This is the front shell of a toy robot's torso. A back shell closes it on the plane through the hip and shoulder axes. Heights are from the floor, x from the middle, in mm; 100,000 a year.

- The back has five cups for 4.6 mm bosses, at (±41, 262), (0, 208.5) and (±43, 319), and a tongue 1.4 high round its rim.
- Shoulder shafts: 10.6 to 10.7 across, at height 296, through the side walls.
- Lift gearboxes: 14.1 long, from x = ±15.5 outward, output axis at 277.6. Their 3 mm shafts run on to x = ±39.5 and need a bearing near that end. The right one's motor lies in this half and reaches across to x = 9.5, where it needs a stop.
- Lift gears: hubs 7.8 across, on the shoulder axis from x = ±26.6 outward, which carry the shoulders' inner ends.
- Hip mounts: plates 3.2 thick and 12 high, near x = ±12 at height 218, tilted 3°. Each brings in up to 6.7 N m.
- Thighs: barrels 34 across on the hip axis, from about x = ±18 outward, swing 17.5° each way.
- Rocker trunnion: 4.1 across, upright on the middle at height 229. Two 6.4 mm springs push forward beside it, at x = ±12.
- Arm clutches: a lug 7 wide, on the shoulder axis at x = ±38, stops 60° forward of upright.
- Arm rods: 4 mm balls at (±53.3, 286.5).
- Circuit board: 1.2 thick, at 243.5.
- Neck: 19 across, with a 24 x 22 flange at 315.6. Its axis is 2.5 in front of the parting plane.
- Belly badge: two 3 mm pegs at (±6, 267).
- Everything but the badge is laid in from behind. The toy is dropped from 850 mm.

Everything inside enters from behind, so every bearing, pocket and slot is open at the parting plane. One moulding then forms half of each bearing, the back forms the other half, and the core needs no slides for them.

ABS is chosen as a tough plastic for the drops. The wall is mostly 1.8 mm. Ribs 1.2 mm thick at the tip rise from it to cradle the gearboxes, seat the board and hold the neck flange. Their draft makes them up to 2 mm thick at the root, about as much as the wall, so the front needs a fine texture to hide sink marks. The hip mounts carry the largest moment, so their pockets grip the ends of the plates between walls about 1.5 mm thick, with a lead-in at the mouth.

Each spring sits on a spigot, with crossed fins as its seat. Two more ribs catch the lugs of the arms' clutches when the arms hang.

Five 4.6 mm bosses with 1.9 mm pilots enter the back's cups, and a rebate round the rim takes its tongue. The shoulder bores are 10.95 mm, which leaves the shafts about 0.2 mm at the wall. The raised belly and collar are styling. The core follows the belly, so that its wall is 2.4 mm and not over 5.

CAD program (build123d, mm):

```python
"""Chest."""

import math
from functools import cache
from build123d import *

PLAN, SIDE, FRONT = Plane.XY, Plane.YZ, Plane.XZ  # sketch planes; w runs along +z, +x and -y
LEFT, RIGHT = 1, -1
CUT = Mode.SUBTRACT
KEEP = Mode.INTERSECT
DRAFT = 1
RIB_DRAFT = 0.6
RIB = 1.2
PLAY = 0.15
PILOT = 1.9
PILOT_L = 18
BOSS = 4.6
LIP_H = 1.4
AXLE = 3
MODULE = 0.5
PINION_Z = 10
WHEEL_Z = 33
CENTRES = MODULE * (PINION_Z + WHEEL_Z) / 2
MOTOR_L = 25
MOTOR_AT = (0, 9.5)
PIN_A_ANGLE = math.degrees(math.asin(MOTOR_AT[1] / 2 / CENTRES))
PIN_B_ANGLE = PIN_A_ANGLE - 60
PIN_A, PIN_B = [(CENTRES * math.cos(math.radians(a)), CENTRES * math.sin(math.radians(a))) for a in (PIN_A_ANGLE, PIN_B_ANGLE)]
CASE_H = 12.5
COVER_T = 1.6
GEARBOX_L = CASE_H + COVER_T
CASE_SCREWS = [(-7.7, 13), (19.6, -1)]
CASE_DISCS = [(0, 0, 10.5), (*PIN_B, 10.5), (*CASE_SCREWS[1], 3), (*PIN_A, 10.5), (*MOTOR_AT, 11.5)]
HIP_X = 34.5
HIP_Z = 218
SPLAY = 3
HIP_SWING = 17.5
MOUNT_FACE, MOUNT_T, MOUNT_Y, MOUNT_Z = -21, 3.2, 14.5, (-5.5, 6.5)
ROCKER_ARM = 12
ROCKER_BALL_X = -13
ROCKER_T = 4
TRUNNION = 4
STRIDE_COIL = (6.4, 0.9)
STRIDE_KNOB = (12, -3.6)
STRIDE_SEAT = 21
TORSO_RIM = [(0, 201), (12, 203), (22, 211), (34, 226), (45, 242), (52, 261), (55.6, 282), (56.3, 301), (53.5, 317), (44.5, 327), (31, 328.5), (17, 324.5), (0, 323)]
CHEST_CAP = [(0, 272), (1, 272.4), (2, 273.5), (3.2, 275.5), (4.4, 278), (5.4, 281), (6, 284), (6.2, 287), (6, 290), (5, 292), (3.6, 293), (2, 293.4), (0, 293.5)]
BACK_CAP = [(0, 246), (7, 247), (13, 250), (19, 256), (24, 264), (27, 274), (28.5, 286), (29, 298), (28.5, 308), (25, 314), (18, 316), (10, 316), (0, 316)]
CHEST_DEPTH, BACK_DEPTH, TORSO_WALL, BELLY_RISE = 42, 34, 1.8, 3.4
BELLY_PLATE = [(7, 227, 2), (26, 260, 8), (29, 277, 3), (14, 285, 20)]
BELLY_BAND = [(9, 215, 4), (33, 254, 20), (40, 288, 8), (16, 299, 20)]
COLLAR = [(0, 304), (14, 307), (24, 316), (28, 328), (24, 342), (0, 348)]
SHIELD_PEGS = [(-6, 267), (6, 267)]
TORSO_SCREWS = [(41, 262), (0, 208.5), (43, 319)]  # the first locates the back, beside the lift drive's bearings
SHOULDER_Z = 296
HIP_ARCH_R = 22
HIP_ARCH_X = 16.3
HIP_ARCH_Y = 21
CELL_PLUG = (5.8, 8.6, 14)
CELL_PLUG_AT = (22, 27.5, 291.5)
CELL_LEAD_HOLE = (CELL_PLUG_AT[0], 299.8, CELL_PLUG[0] + 0.8, CELL_PLUG[1] + 0.8)
BOARD_Z, BOARD_T, MAIN_BOARD, BOARD_RIB_X, REAR_RIB_X = 243.5, 1.2, (0, -3, 64, 46), 17, 23.5
TONGUE_W = 18
TONGUE_Y = 31
HEAD_Y = -2.5
NECK_R = 9.5
NECK_FLANGE_Z = 315.6
NECK_FLANGE = 12
LIFT_MODULE, LIFT_PINION_Z, LIFT_GEAR_Z = 0.8, 10, 36
LIFT_CENTRES = LIFT_MODULE * (LIFT_PINION_Z + LIFT_GEAR_Z) / 2
LIFT_MOTOR_FACE = 15.5
LIFT_GEAR_X = 32.4
LIFT_GEAR_FACE = 3.8
LIFT_GEAR_HUB = 7.8
HUB_END = 26.6
CRADLE_Z = 262.2
HUB_D = 10.6
LUG_R = 14
LUG_W = 7
LUG_ANGLE = 30
STOP_Y = 10.5
CRADLE_RIBS, CRADLE_PLAY, OUTBOARD_BEARING = (1.8, 10.9), 0.05, (37, 39)
ANCHOR_X = 53.3
ANCHOR_DROP = 9.5
SOCKET_BOSS = 6.6
BALL = 4
LIFT_RANGE = (-16, 90)


def sin(degrees):
    return math.sin(math.radians(degrees))


def cos(degrees):
    return math.cos(math.radians(degrees))


def tan(degrees):
    return math.tan(math.radians(degrees))


def polar(radius, degrees):
    return radius * cos(degrees), radius * sin(degrees)


def mirrored(half):
    """A whole outline from its half at u >= 0."""
    return [*half, *[(-p[0], *p[1:]) for p in reversed(half) if p[0]]]


def oblong(u0, u1, v0, v1, radius=0):
    return [(u0, v0, radius), (u1, v0, radius), (u1, v1, radius), (u0, v1, radius)]


def centred(u, v, width, height, radius=0):
    return oblong(u - width / 2, u + width / 2, v - height / 2, v + height / 2, radius)


def turning(points):
    """1 if the points run anticlockwise, else -1."""
    return math.copysign(1, sum(p[0] * q[1] - p[1] * q[0] for p, q in zip(points, points[1:] + points[:1])))


def outline(corners, inset=0):
    """A closed wire round corners (u, v, radius), drawn in by inset."""
    corners, ends = corners[:: int(turning(corners))], []
    for before, (u, v, radius), after in zip(corners[-1:] + corners, corners, corners[1:] + corners[:1]):
        a, b = Vector(u - before[0], v - before[1]).normalized(), Vector(after[0] - u, after[1] - v).normalized()
        bend = math.atan2(a.cross(b).Z, a.dot(b))
        corner = Vector(u, v) + Vector(-a.Y - b.Y, a.X + b.X) * (inset / (1 + a.dot(b)))
        reach = max(radius - inset * math.copysign(1, bend), 0.1) * math.tan(abs(bend) / 2) if radius else 0
        ends.append((corner - a * reach, a, corner + b * reach))
    edges = []
    for (start, way, end), following in zip(ends, ends[1:] + ends[:1]):
        if (end - start).length > 1e-6:
            edges.append(Edge.make_tangent_arc(start, way, end))
        edges.append(Edge.make_line(end, following[0]))
    return Wire(edges)


def hull(discs):
    """The corners of a belt laid round discs (u, v, radius)."""
    touched = [max(discs, key=lambda d: d[0] * cos(a + 0.3) + d[1] * sin(a + 0.3) + d[2]) for a in range(360)]
    ring = [d for d, before in zip(touched, touched[-1:] + touched) if d != before]
    normals = [math.degrees(math.atan2(q[1] - p[1], q[0] - p[0]) - math.acos((p[2] - q[2]) / math.dist(p[:2], q[:2]))) for p, q in zip(ring, ring[1:] + ring[:1])]
    corners = []
    for (u, v, radius), first, last in zip(ring, normals[-1:] + normals, normals):
        wrap = (last - first) % 360
        parts = 1 if wrap < 150 else 2
        for k in range(parts):
            du, dv = polar(radius / cos(wrap / parts / 2), first + wrap * (k + 0.5) / parts)
            corners.append((u + du, v + dv, radius - 0.05 * (parts - 1)))
    return corners


def stack(corners, levels, on=PLAN):
    """An outline carried through levels (w, inset): a drafted body with its steps and bevels."""
    return Solid.make_loft([on * outline(corners, inset).translate((0, 0, w)) for w, inset in levels], ruled=True)


def prism(corners, w0, w1, on=PLAN, inset=0, draft=DRAFT):
    """An extrusion that narrows from w0 to w1."""
    return stack(corners, [(w0, inset), (w1, inset + abs(w1 - w0) * tan(draft))], on)


def rib(u0, u1, v0, v1, tip, root, on=PLAN):
    return prism(oblong(u0, u1, v0, v1), tip, root, on, draft=-RIB_DRAFT)


def peg(at, w0, w1, d, on=PLAN, draft=RIB_DRAFT):
    """A round pin or hole, d across at w0, that narrows toward w1."""
    base, length = Plane(on.from_local_coords((*at, w0)), z_dir=on.z_dir * math.copysign(1, w1 - w0)), abs(w1 - w0)
    return Solid.make_cone(d / 2, d / 2 - length * tan(draft), length, base) if draft else Solid.make_cylinder(d / 2, length, base)


def post(at, tip, root, d, on=PLAN):
    return peg(at, tip, root, d, on, -RIB_DRAFT)


def bore(at, w0, w1, d, on=PLAN):
    return peg(at, w0, w1, d, on, 0)


def pilot(at, w0, w1, on=PLAN):
    """The hole in which a screw cuts its thread, from its mouth at w0."""
    return peg(at, w0, w0 + max(-PILOT_L, min(w1 - w0, PILOT_L)), PILOT, on)


def ball(centre, d):
    return Solid.make_sphere(d / 2).translate(centre)


def drawn_in(points, inset):
    """The points of a closed curve, moved inward."""
    way = turning(points)
    along = [Vector(q[0] - p[0], q[1] - p[1]).normalized() for p, q in zip(points[-1:] + points, points[1:] + points[:1])]
    return [(p[0] - way * inset * t.Y, p[1] + way * inset * t.X, *p[2:]) for p, t in zip(points, along)]


def curve(points, pace):
    """A smooth closed wire through points, spaced like the points of pace."""
    steps = [math.dist(p[:2], q[:2]) ** 0.75 for p, q in zip(pace, pace[1:] + pace[:1])]
    return Wire([Edge.make_spline([Vector(*p) for p in points], periodic=True, parameters=[sum(steps[:k]) for k in range(len(steps) + 1)])])


def flowing(points, w0, w1, on=PLAN, inset=0, draft=DRAFT):
    """A drafted extrusion of a smooth closed curve."""
    levels = [(w0, inset), (w1, inset + abs(w1 - w0) * tan(draft))]
    return Solid.make_loft([on * curve([(*p, w) for p in drawn_in(points, by)], points) for w, by in levels], ruled=True)


def pillow(rim, cap, depth, fullness, on=PLAN, wall=0):
    """A sculpted half body that rises from the curve rim at w = 0 to the flat cap at w = depth."""
    edge, top, rings = drawn_in(rim, wall), drawn_in(cap, 0.15 * wall), []
    for angle in range(0, 91, 10):
        size = (cos(angle) ** fullness + sin(angle) ** fullness) ** (1 / fullness)
        rise = 0.97 * sin(angle) / size + 0.03 * angle / 90
        closed = 0.95 * (1 - cos(angle) / size) + 0.05 * rise
        w = rise * (depth - math.copysign(1, depth) * wall)
        rings.append(on * curve([(p[0] + (q[0] - p[0]) * closed, p[1] + (q[1] - p[1]) * closed, w) for p, q in zip(edge, top)], rim))
    return Solid.make_loft(rings)


def reach(body, at, way, on=PLAN):
    """How far from w = 0 a line along w leaves the body."""
    hits = body.find_intersection_points(Axis(on.from_local_coords((*at, 0)), on.z_dir * way))
    return max(way * on.to_local_coords(point).Z for point, _ in hits)


def bosses(spots, way, on=PLAN, depth=45):
    return [post(at, 0, way * depth, BOSS, on) for at in spots]


def pilots(room, spots, way, on=PLAN):
    return [pilot(at, 0, way * (reach(room, at, way, on) - 1.5), on) for at in spots]


def gearbox_nest(place, away, play=PLAY):
    """The room of a gearbox at place, and its way out of a cradle in the direction away."""
    out = (place.inverse() * Pos(place.position + Vector(away) * 40)).position
    discs = [(u, v, r + play) for u, v, r in CASE_DISCS] + [(u + out.X, v + out.Y, r + 1) for u, v, r in CASE_DISCS]
    return place * stack(hull(discs), [(-PLAY, CASE_H * tan(RIB_DRAFT)), (CASE_H, 0), (GEARBOX_L + PLAY, 0)])


def reflected(part):
    return part.mirror(SIDE)


HIP = Pos(HIP_X, 0, HIP_Z) * Rot(0, -SPLAY, 0)
THIGH = HIP * Rot(-HIP_SWING, 0, 0)
ROCKER_END = (THIGH * Pos(ROCKER_BALL_X, 0, ROCKER_ARM)).position
BELLY = Plane((0, -31, 227), x_dir=(1, 0, 0), z_dir=(0, -cos(7), -sin(7))).shift_origin((0, -31 + 227 * tan(7), 0))
LIFT_GEARBOX = Plane((LIFT_MOTOR_FACE, 0, SHOULDER_Z - LIFT_CENTRES), x_dir=(0, 0, -1), z_dir=(1, 0, 0)).location
HALF_TURN = Rot(0, 0, 180)
CLUTCH_X = LIFT_GEAR_X + LIFT_GEAR_FACE


@cache
def torso_body(way, wall=0):
    if way > 0:
        return pillow(mirrored(TORSO_RIM), mirrored(CHEST_CAP), CHEST_DEPTH, 2.45, FRONT, wall)
    return pillow(mirrored(TORSO_RIM), mirrored(BACK_CAP), -BACK_DEPTH, 2.5, FRONT, wall)


def raised(rise, region):
    with BuildPart() as panel:
        add(torso_body(1, -rise))
        add(region, mode=KEEP)
    return panel.part


def belly_plate(wall=0):
    return raised(BELLY_RISE - wall, stack(mirrored(BELLY_PLATE), [(-8, wall - 1.2), (-1.5, wall - 1), (10, wall + 6.5)], BELLY))


def socket(centre, way_out):
    """The seat of a ball-ended rod, with the mouth in which its neck swings."""
    mouth = Solid.make_cone(1.15, 1.15 + 7 * tan(23), 7, Plane(centre, z_dir=way_out))
    return [ball(centre, BALL + 0.16), mouth]


def board_slot(x, edge, way):
    """A rib whose slot, with its lead-in, takes the main board's edge."""
    with BuildPart() as slot:
        add(rib(x - RIB / 2, x + RIB / 2, BOARD_Z - 2.5, BOARD_Z + BOARD_T + 2.5, way * (edge - 3), way * 50, FRONT))
        add(stack(oblong(-40, 40, BOARD_Z - 0.08, BOARD_Z + BOARD_T + 0.08), [(way * (edge - 3), -0.9), (way * (edge - 2), 0), (way * (edge + 0.2), 0)], FRONT), mode=CUT)
    return slot.part


def torso_ribs(way):
    """Cradles and outboard bearings for the lift gearboxes, pockets for hip mounts, board and neck, and the inner bearings of the shoulders."""
    root, found, shaft_z = way * 50, [], SHOULDER_Z - LIFT_CENTRES
    web = lambda x0, x1, z0, z1, tip=0: rib(min(x0, x1), max(x0, x1), z0, z1, way * tip, root, FRONT)
    for side in (LEFT, RIGHT):
        with BuildPart() as cradle:
            add([web(x - RIB / 2, x + RIB / 2, CRADLE_Z, 291, 4) for at in CRADLE_RIBS for x in [side * (LIFT_MOTOR_FACE + at)]])
            add(web(side * (LIFT_MOTOR_FACE - 3), side * (LIFT_MOTOR_FACE + GEARBOX_L + 3), CRADLE_Z, CRADLE_Z + RIB, 9))
            add(gearbox_nest(LIFT_GEARBOX if side == LEFT else HALF_TURN * LIFT_GEARBOX, (0, way, 0), CRADLE_PLAY), mode=CUT)
        with BuildPart() as pocket:  # grips the end of a hip mount
            add(prism(oblong(MOUNT_FACE - MOUNT_T - 1.5, MOUNT_FACE + 1.5, MOUNT_Z[0] - 1.5, MOUNT_Z[1] + 1.5), way * 11.8, way * 32, FRONT, draft=-RIB_DRAFT))
            add(stack(oblong(MOUNT_FACE - MOUNT_T, MOUNT_FACE, *MOUNT_Z), [(way * 11.8, -0.45), (way * 12.3, -0.06), (way * (MOUNT_Y + 0.05), -0.03)], FRONT), mode=CUT)
            add(prism(oblong(MOUNT_FACE - MOUNT_T, MOUNT_FACE, MOUNT_Z[0] + 1, MOUNT_Z[1] - 1), way * MOUNT_Y, way * 33, FRONT, draft=RIB_DRAFT), mode=CUT)  # cored out behind two ledges
        found += [*cradle.part.solids(), (HIP if side == LEFT else HALF_TURN * HIP * HALF_TURN) * (pocket.part if side == LEFT else reflected(pocket.part))]
        found.append(web(*[side * x for x in OUTBOARD_BEARING], shaft_z - 4.1, shaft_z + 3.9))
        if way > 0:
            x, z, half = side * STRIDE_KNOB[0], ROCKER_END.Z, STRIDE_COIL[0] / 2  # a spigot and four fins seat the stride spring
            found += [post((x, z), STRIDE_SEAT - 3, root, STRIDE_COIL[0] - 2 * STRIDE_COIL[1] - 0.6, FRONT), web(x - half, x + half, z - 0.6, z + 0.6, STRIDE_SEAT), web(x - 0.6, x + 0.6, z - half, z + half, STRIDE_SEAT)]
        slots = [(BOARD_RIB_X, MAIN_BOARD[3] / 2 - MAIN_BOARD[1] - 2)] if way > 0 else [(TONGUE_W / 2 - 1.4, TONGUE_Y), (REAR_RIB_X, MAIN_BOARD[3] / 2 + MAIN_BOARD[1])]
        found += [board_slot(side * x, edge, way) for x, edge in slots]
        found += [web(side * (HUB_END + 0.3), side * (HUB_END + 2.2), SHOULDER_Z - 5.8, SHOULDER_Z + 7), post((side * ANCHOR_X, SHOULDER_Z - ANCHOR_DROP), 0, way * 20, SOCKET_BOSS, FRONT)]
        brace = CELL_LEAD_HOLE[1] - CELL_LEAD_HOLE[3] / 2 - RIB if (side, way) == (LEFT, -1) else SHOULDER_Z  # in the back shell the left one stands lower, clear of a hole for the battery's lead
        found.append(web(side * 15, side * (HUB_END + 1), brace - RIB / 2, brace + RIB / 2, 6))  # braces the bearing against a pull on the arm
        lean = LUG_ANGLE - LIFT_RANGE[0] if way < 0 else LIFT_RANGE[1] - LUG_ANGLE
        top = (STOP_Y * cos(lean) - LUG_W / 2) / sin(lean) + 2
        with BuildPart() as stop:  # the clutch plate's lug lands flat on it at the end of the lift
            add(web(side * (CLUTCH_X + 1), side * (CLUTCH_X + 2.6), SHOULDER_Z - 18, SHOULDER_Z + top, STOP_Y))
            add(Pos(0, 0, SHOULDER_Z) * Rot(way * lean, 0, 0) * prism(centred(0, LUG_R, LUG_W + 0.1, 2 * LUG_R), -50, 50, SIDE, draft=0), mode=CUT)
        found.append(stop.part)
    behind = MOTOR_L - LIFT_MOTOR_FACE + 0.2  # keeps this half's lift motor in its sleeve
    found.append(web(way * behind, way * (behind + RIB), shaft_z - 4, shaft_z + 4, MOTOR_AT[1] + 5.3))
    found += [web(-4.5, 4.5, ROCKER_END.Z + z, ROCKER_END.Z + z + 1.8) for z in (-ROCKER_T / 2 - 2.1, ROCKER_T / 2 + 0.9)]
    found += [web(-NECK_FLANGE - 1.4, NECK_FLANGE + 1.4, z, z + RIB) for z in (NECK_FLANGE_Z - RIB - 0.3, NECK_FLANGE_Z + 1.9)]
    found += [web(side * (NECK_FLANGE + 0.3), side * (NECK_FLANGE + 1.5), NECK_FLANGE_Z - 1, NECK_FLANGE_Z + 2.5) for side in (LEFT, RIGHT)]
    return found


def torso_openings(way):
    """Hip arches, shoulder and shaft bearings, rod sockets, the rocker's bearings and the neck: all open to the parting."""
    found = [bore((0, 0), ROCKER_END.Z - 8, ROCKER_END.Z + 8, TRUNNION + 0.15)]
    found.append(prism(hull([(0, HEAD_Y, NECK_R + 0.3), (0, HEAD_Y + way * 12, NECK_R + 0.5)]), NECK_FLANGE_Z - 3, 335, draft=0))
    for side in (LEFT, RIGHT):
        arch = [(side * HIP_ARCH_X, 195, 0), (side * 70, 195, 0), (side * 70, HIP_Z + HIP_ARCH_R, 0), (side * HIP_ARCH_X, HIP_Z + HIP_ARCH_R, 15)]
        found += [prism(arch, -2 * way, way * HIP_ARCH_Y, FRONT), bore((0, SHOULDER_Z), side * 50, side * 60, HUB_D + 0.35, SIDE)]
        found += [bore((0, SHOULDER_Z), side * HUB_END, side * 31, LIFT_GEAR_HUB + 0.2, SIDE), bore((side * ANCHOR_X, SHOULDER_Z - ANCHOR_DROP), 0, way * 5, 2.6, FRONT)]
        found.append(bore((0, SHOULDER_Z - LIFT_CENTRES), side * (OUTBOARD_BEARING[0] - 0.5), side * (OUTBOARD_BEARING[1] + 1), AXLE + 0.12, SIDE))
        found += socket((side * ANCHOR_X, 0, SHOULDER_Z - ANCHOR_DROP), (side * cos(14), 0, sin(14)))
    return found


def torso_lip(play=0):
    """The back's tongue, which stands in a rebate of the chest. It stops short of the shoulders."""
    with BuildPart() as lip:
        add(flowing(mirrored(TORSO_RIM), -0.3, LIP_H + 2 * play, FRONT, TORSO_WALL / 2 - play))
        add(flowing(mirrored(TORSO_RIM), LIP_H + 0.3, -0.4, FRONT, TORSO_WALL - 0.06 + 3 * play), mode=CUT)
        add(prism(oblong(-70, 70, SHOULDER_Z - 14 + 3 * play, SHOULDER_Z + 8 - 3 * play), -1, 3, FRONT, draft=0), mode=CUT)
    return lip.part


spots = mirrored(TORSO_SCREWS)
with BuildPart() as room:
    add(torso_body(1, TORSO_WALL))
    add(belly_plate(TORSO_WALL + 0.6))
    add([*torso_ribs(1), *bosses(spots, 1, FRONT)], mode=CUT)
with BuildPart() as collar:
    add(flowing(mirrored(COLLAR), 0, 45, FRONT))
    add(flowing(mirrored(COLLAR), 45, -1, FRONT, 3.2), mode=CUT)
with BuildPart() as chest:
    add(torso_body(1))
    add(raised(1.1, prism(mirrored(BELLY_BAND), 15, 50, FRONT)))
    add(belly_plate())
    add(raised(1.6, collar.part))
    add(room.part, mode=CUT)
    add(torso_lip(0.06), mode=CUT)
    add(torso_openings(1), mode=CUT)
    add([*pilots(torso_body(1, TORSO_WALL), spots, 1, FRONT), *[bore(at, 30, 50, 3.1, FRONT) for at in SHIELD_PEGS]], mode=CUT)

result = chest.part
```
